A bench feeder weighs itself on a platform scale. The scale's fixed base needs a beam across each end, the same piece at both.
- Datum: the beam's middle, y along it.
- Levelling feet with M10 studs enter from below at y = ±152.
- Overload stops are M10 bolts at y = ±115, set by turning them from below.
- Lift stops are 10 mm rods that hang from the platform through the beam at y = ±85. Flange nuts on them, 21.8 across, catch the beam's underside when the platform is lifted or locked for transport. The rods themselves must never touch it. The load cell on the same base places them, and fitting errors use up to 1.3 mm.
- Two 25.4 mm square tubes are welded to the inner face at y = ±45.
- The face toward the machine's rear takes M4 screws at mid-height: at y = -60 and -20 on the rear beam, and at y = -20 alone on the front one.
- Load: 700 N down from each tube, plus 1,000 N on one stop when someone leans on a corner.
- The platform's moving skirts stand at y = ±183.
- Wiped down wet; 120 a year.

The beam has to hold adjustable feet and stops, so I make it from solid 304 bar, 25.4 square and 336 long. Each M10 thread then runs 25.4 deep, and a foot or stop stays upright as it is set. The section matches the tubes, so they weld on flush, and the ends stay 15 clear of the moving skirts.

The rods pass through 15 mm holes, 2.5 clear all round against 1.3 of fitting error. These are drilled after the base is welded, in one jig with the load cell's holes, so that weld distortion doesn't use up the clearance.

Those holes are also the weakest section, with 10.4 of width left. With 1,578 N at the nearer foot, the stress there is (1,578 × 67 − 1,000 × 30) / (10.4 × 25.4² / 6) = 68 MPa, about a third of what 304 bears before it yields.

The M4 threads are blind, 12 deep. On the front beam the one at y = -60 opens 0.3 beside a tube, where the weld may close it; no screw goes in there. The bar is sawn, drilled and tapped. Once the base is welded and the rod holes are drilled, the welds are pickled and the base is passivated for wet wiping; done earlier, the welding heat would spoil it.

CAD program (CadQuery, mm):

```python
"""Cross bar. The origin is the middle of its underside, and -x points to the machine's rear."""

import cadquery as cq

G18, G12 = 9.73, 20.96  # G1/8 and G1/2 pipe threads
PITCH = {3: 0.5, 4: 0.7, 5: 0.8, 6: 1, 8: 1.25, 10: 1.5, 12: 1.5, 20: 1.5, G18: 0.907, G12: 1.814}
TAP_DRILL = {3: 2.5, 4: 3.3, 5: 4.2, 6: 5, 8: 6.8, 10: 8.5, 12: 10.5, G18: 8.8}
DRILL_POINT = 0.3
RUN_OUT = 3
FOOT_Y = 152
TUBE = 25.4
CROSS_L = 336
STOP_Y = 115
TIE_ROD_Y = 85
TIE_ROD_HOLE = 15  # drilled with the cell's holes in one jig, after the base is welded; the rods hang 2.5 clear all round
AMP_Y = -40
AMP_THREAD = 12
BRACKET_SCREW_Y = 20


def tapped(size, depth):
    """The room of a blind thread under z = 0, and of its core hole."""
    d = TAP_DRILL[size]
    core = depth + RUN_OUT * PITCH[size]
    return (
        cq.Workplane("XZ")
        .polyline([
            (0, 0),
            (size / 2, 0),
            (size / 2, -depth),
            (d / 2, -depth),
            (d / 2, -core),
            (0, -core - DRILL_POINT * d),
        ])
        .close()
        .revolve(360, (0, 0, 0), (0, 1, 0))
    )


part = (
    cq.Workplane("XY")
    .box(TUBE, CROSS_L, TUBE, centered=(True, True, False))
    .faces(">Z")
    .workplane(origin=(0, 0, 0))
    .pushPoints([(0, side * y) for side in (-1, 1) for y in (FOOT_Y, STOP_Y)])
    .hole(10)  # M10 for feet and overload stops
    .faces(">Z")
    .workplane(origin=(0, 0, 0))
    .pushPoints([(0, -TIE_ROD_Y), (0, TIE_ROD_Y)])
    .hole(TIE_ROD_HOLE)
)

bracket_hole = tapped(4, AMP_THREAD).rotate((0, 0, 0), (0, 1, 0), -90)
for side in (-1, 1):
    part = part.cut(bracket_hole.translate((-TUBE / 2, AMP_Y + side * BRACKET_SCREW_Y, TUBE / 2)))

result = part
```
